At the tail of a range vehicle a 20 mm square post stands upright on the deck to hold a target's stake, and this piece ties it down. With the post's axis as datum, two M5 nuts are pressed from below into the tail plate's 2 mm flange, which lies under the deck's 2 mm sheet, 2 mm ahead of the axis and 110 mm to each side. A hatch frame begins 16 mm ahead, the deck ends 13 mm behind, and screw blocks stand 228 mm to each side. Wind pushes on the post with 100 N from any direction, 122 mm above the deck. It must come off with a hand tool, lives in the rain, and is needed 40 times a year.

The narrow strip of deck sets the problem. A push along the vehicle tips the post with 100 x 122 = 12.2 N m, but the screws are far out to the sides, so the foot is twisted between post and screws with 6.1 N m on each side.

A flat bar of S235, 24 mm wide and 6 mm thick, takes that with about 25 MPa and gives by some 0.3 degrees. At 3 mm it would twist by about 2 degrees, and the target would nod.

The width leaves 4 mm to the hatch frame and 1 mm to the deck's end. The length of 250 mm carries the bar 15 mm past each screw. The two 5.5 mm holes lie 2 mm off the middle line, as the nuts do.

It is cut by laser, with rounded corners, and the post is welded on in the middle. Both are painted together before they are screwed down.

The part in CadQuery (millimetres):

```python
"""Post foot."""

import cadquery as cq

CLEAR = {3: 3.4, 4: 4.5, 5: 5.5, 6: 6.6, 8: 9, 10: 11, 16: 17.5}  # clearance holes
STERN_SCREW_X = 782
FOOT_SCREWS = (-110, 110)
REAR_POST = (784, 650)
POST_FOOT = (24, 250, 6)

result = (
    cq.Workplane("XY")
    .box(*POST_FOOT, centered=(True, True, False))
    .edges("|Z")
    .fillet(4)
    .faces(">Z")
    .workplane(origin=(0, 0, 0))
    .pushPoints([(STERN_SCREW_X - REAR_POST[0], y) for y in FOOT_SCREWS])
    .hole(CLEAR[5])
)
```
